A 1.2 m walking robot needs a crossbar that joins its two hips and holds them at their spacing. One is needed a year. Positions are measured from the bar's middle.

- Each hip clamps the bar between a flat plate behind and 10 mm round spacers in front, with two M4 rods running fore and aft through them. The rods are at 98 and 146 mm on both sides, all at one height.
- A sensor bracket sits on the front face. Two M3 bolts, 12 mm either side of the middle, pass through to nuts at the back, which must not dent the bar.
- Standing on one leg bends the bar in the vertical plane with up to 4.2 N m.
- Overall length: 320 mm at most.
- Cables are tied round it, so no edge may be sharp. Use is indoors and dry, and every gram counts.

The bar needs flat faces for plates and spacers, and little weight, so I take 16 mm square 6063 tube with a 1.5 mm wall. Its section modulus is about 385 mm³, so 4.2 N m gives 11 MPa.

It is sawn to 310 mm, which leaves 9 mm beyond the outer rods. The four rod holes are 4.3 mm and are drilled in a jig, since they set the distance between the hips.

The two sensor bolts have 3.4 mm holes. In the rear wall these are opened to 5.1 mm, so that a 5 mm sleeve can go in and stand on the inside of the front wall. The nut then presses on the sleeve and not on the thin rear wall.

Both ends are chamfered 0.3 mm inside and out, which protects cables and hands.

The model, in CadQuery:

```python
"""Pelvis tube."""

import cadquery as cq

TUBE, WALL, TUBE_R = 16, 1.5, 0.5  # the bar's side, its wall and its corner radius
M3_HOLE = 3.4
M4_HOLE = 4.3
CRUSH_HOLE = 5.1
BREAK = 0.3  # chamfer at the bar's ends, inside and out
HIP_X = 122
HIP_RODS = {"top outer": (24, 70), "top inner": (-24, 70), "low inner": (-28, 47), "low outer": (24, 36)}
PELVIS_L = 310
GYRO_BOLTS = 12


def square_tube(side, length):
    bore = cq.Workplane("XY").box(length, side - 2 * WALL, side - 2 * WALL)
    return cq.Workplane("XY").box(length, side, side).edges("|X").fillet(TUBE_R).cut(bore)


def break_ends(tube):
    """Chamfers both ends of a tube, inside and out."""
    return tube.faces("<X or >X").edges().chamfer(BREAK)


rods = [(s * (HIP_X + HIP_RODS[rod][0]), 0) for s in (-1, 1) for rod in ("top outer", "top inner")]
bolts = [(s * GYRO_BOLTS, 0) for s in (-1, 1)]

tube = (
    break_ends(square_tube(TUBE, PELVIS_L))
    .copyWorkplane(cq.Workplane("XZ", origin=(0, -TUBE / 2, 0)))
    .pushPoints(rods)
    .hole(M4_HOLE)
    .pushPoints(bolts)
    .hole(M3_HOLE)
    .copyWorkplane(cq.Workplane("XZ", origin=(0, TUBE / 2 - WALL, 0)))
    .pushPoints(bolts)
    .hole(CRUSH_HOLE, WALL)
)

result = tube
```
